Two camera lenses look out of a robotic mower's head through this dark, glossy front plate, which must not cut into their view. From the top middle of the housing's front face, 142 mm wide at its top, 140 mm wide 18 mm down and 42 mm high, with its side and lower edges rounded by 4 mm, the lenses stand 32 mm either side and 19 mm down; they are 14 mm in diameter and rise about 1.6 mm from the face, and a tab on the housing, 42 mm wide at 38 mm down and 32 mm wide at 34 mm down, fills the lower middle. It sees sun, rain and twigs but carries no load, and 10,000 are needed a year.

The gloss and the twigs decide the material: polycarbonate copies a polished mould and survives knocks, though twigs will scratch it in time. The sun would dull and embrittle a plain grade, so it must be a black one stabilised against ultraviolet light. I gate it from behind, so no gate mark shows on the front; where the melt meets again past each lens hole, a weld line will show, which a hot mould keeps faint.

The plate is 2 mm thick, which puts the recessed lenses 0.4 mm below its surface, where a twig that sweeps across meets the plate first; the end of a thin one can still poke in. It spans 135 mm, so its ends stand about 1.5 mm over the face's rounded edges, where the adhesive fills a gap of up to 0.3 mm. Its lower edge is notched round the housing's tab, with 0.5 mm of play above the tab and 1.5 mm on either side. That is too loose to locate the plate, whose holes meet the lenses after 0.6 mm, so a jig on the housing must hold it centred while its adhesive sets.

The lenses look through open holes, so no second pane can fog or mirror the sun into them. Each hole is 15 mm at the back, close round the lens, and flares to 17 mm at the front so that its edge stays out of the picture. The corners are rounded by 2.5 mm, and the outer edge slopes by 3 degrees to leave the mould.

The part in FreeCAD (millimetres):

```python
"""Head window."""

import math
import FreeCAD as App
import Part
from FreeCAD import Vector


def both(points):
    """Each point and its mirror image across the middle."""
    return [(s * p[0], *p[1:]) for p in points for s in (1, -1)]


def symmetric(half):
    """A closed outline from its half with positive x."""
    return [*half, *((-x, y) for x, y in reversed(half) if x)]


HEAD_RIM = 42
LENS_X = 32
LENS_Z = 23


def outline(points, r, z=0, inset=0):
    """Wire of a clockwise polygon with round corners, moved inward by the inset."""
    corners = [Vector(x, y, z) for x, y in points]
    arcs = []
    for i, p in enumerate(corners):
        u = (p - corners[i - 1]).normalize()
        v = (corners[(i + 1) % len(corners)] - p).normalize()
        # normals of the two sides, toward the inside
        a = Vector(u.y, -u.x, 0)
        b = Vector(v.y, -v.x, 0)
        side = 1 if u.cross(v).z < 0 else -1  # -1 at a concave corner
        centre = p + (a + b) * (side * r / (1 + a.dot(b)))
        reach = inset - side * r
        middle = (a + b).normalize()
        arcs.append(Part.Arc(centre + a * reach, centre + middle * reach, centre + b * reach).toShape())
    edges = []
    for i, arc in enumerate(arcs):
        start = arcs[i - 1].valueAt(arcs[i - 1].LastParameter)
        end = arc.valueAt(arc.FirstParameter)
        edges += [Part.LineSegment(start, end).toShape(), arc]
    return Part.Wire(edges)


def prism(points, r, z0, z1, draft):
    """The outline at height z0, extruded to z1; it narrows on the way by the draft."""
    inset = abs(z1 - z0) * math.tan(math.radians(draft))
    return Part.makeLoft([outline(points, r, z0), outline(points, r, z1, inset)], True, True)


def pin(d, at, z0, z1, draft):
    """A cone that has the diameter d at z0 and narrows toward z1."""
    high = abs(z1 - z0)
    tip = d / 2 - high * math.tan(math.radians(draft))
    return Part.makeCone(d / 2, tip, high, Vector(*at, z0), Vector(0, 0, z1 - z0))


def pins(d, places, z0, z1, draft):
    return [pin(d, at, z0, z1, draft) for at in places]


def make_head_window():
    window = prism(symmetric([(67, -2), (67.5, -18), (65, -34), (22.5, -38), (17, -33.5)]), 2.5, 0, 2, 3)
    return window.cut(pins(17, both([(LENS_X, LENS_Z - HEAD_RIM)]), 2, 0, 25))


result = make_head_window()
Part.show(result)
```
